This is one end wall of the square splash cabinet round a turning tub, with its share of the cabinet's top. Heights are from the floor, sideways distances from the tub's axis, right being positive from outside.

The cabinet measures 1,314 over its faces, its top lies at 1,263, and the round opening over the tub has a radius of 572. The wall stands inside a tray whose floor is at 571.5 and whose upright edge takes M6 screws at ±390, height 632. Liquid must run under the wall.

Lift-off panels close the sides. A latch cam on one must catch behind your edge, at height 1,105; it reaches to 29 from the corner.

Outside, a cable plate needs M6 threads at 0, heights 1,107 and 1,173. Inside, a switch bracket needs M8 screws at 465 and 569, height 1,226, and M5 screws at 521/1,098 and 612/1,066. A 14 mm grommet sits at 330/690.

Someone may lean on it with 300 N. Twelve a year.

A separate top would need a long weld along the most visible edge. I bend the wall and its quarter of the top from one 2 mm S235 sheet, cut by laser.

The quarter is a triangle with 45° sides, cut out to the 572 mm radius. Its sides meet the other quarters on the diagonals, where short welds join them. At its narrowest the top is 85 mm wide, bend included.

Both upright edges are bent in by 40 mm. This stiffens the wall against leaning, and gives the latch cam 11 mm to catch behind. The returns stop 6 mm short of the top's bend line, so the bends don't run into each other.

The lower edge ends at 580, which leaves 8.5 mm over the tray's floor for the liquid. The M6 points get 8.7 mm holes for clinch nuts, since 2 mm of sheet holds only two turns of thread. The bracket's screws get plain clearance holes.

The part in CadQuery (millimetres):

```python
"""Near wall."""

import cadquery as cq

CLEAR = {4: 4.5, 5: 5.5, 6: 6.6, 8: 9, 10: 11, 12: 13.5, 16: 17.5}
CLINCH = {5: (6.4, 8.7, 2), 6: (8.7, 11, 4)}  # self-clinching nuts: hole, body, height
CAB, CAB_T, CAB_Z, CAB_TOP, OPENING, SEAM = 657, 2, 580, 1263, 572, 0.07
RETURN = 40
TRAY_SCREWS = [(x, 632) for x in (-390, 390)]
SWITCH_SCREWS, STAY_SCREWS, CLIP_SCREWS = [(465, 1226), (569, 1226)], [(521, 1098), (612, 1066)], [(0, 1107), (0, 1173)]
DOOR_LEAD, GROMMET = (330, 690), 14  # hole for the door switch's lead


def top_quarter():
    """A quarter of the cabinet's top: its outer edge lies along the wall, the opening toward +y."""
    edge = CAB - 2 * CAB_T
    opening = cq.Workplane("XY", origin=(0, 0, CAB_TOP - CAB_T)).circle(OPENING).extrude(CAB_T)
    return (
        cq.Workplane("XY", origin=(0, -edge, CAB_TOP - CAB_T))
        .polyline([(SEAM - edge, 0), (edge - SEAM, 0), (0, edge - SEAM)])
        .close()
        .extrude(CAB_T)
        .cut(opening)
    )


t, edge = CAB_T, CAB - 2 * CAB_T
top = CAB_TOP - 2 * t

# half of the wall with its side return
side = (
    cq.Workplane("XY", origin=(0, 0, CAB_Z))
    .moveTo(0, -CAB)
    .lineTo(edge, -CAB)
    .tangentArcPoint((CAB, -edge), relative=False)
    .lineTo(CAB, RETURN - CAB)
    .lineTo(CAB - t, RETURN - CAB)
    .lineTo(CAB - t, -edge)
    .tangentArcPoint((edge, t - CAB), relative=False)
    .lineTo(0, t - CAB)
    .close()
    .extrude(top - 6 - CAB_Z)
)

# the bend between the wall and the top
bend = (
    cq.Workplane("XY", origin=(0, -edge, top))
    .moveTo(0, -1.5 * t)
    .rect(2 * (edge - SEAM), t)
    .revolve(90, (0, 0), (-1, 0))
)

wall = (
    cq.Workplane("XY", origin=(0, t / 2 - CAB, CAB_Z))
    .rect(2 * edge, t)
    .extrude(top - CAB_Z)
    .union(side)
    .union(side.mirror("YZ"))
    .union(bend)
    .union(top_quarter())
)

for d, points in [(CLINCH[6][0], TRAY_SCREWS + CLIP_SCREWS), (CLEAR[8], SWITCH_SCREWS), (CLEAR[5], STAY_SCREWS), (GROMMET, [DOOR_LEAD])]:
    wall = wall.cut(cq.Workplane("XZ", origin=(0, -CAB, 0)).pushPoints(points).circle(d / 2).extrude(-t))

result = wall
```
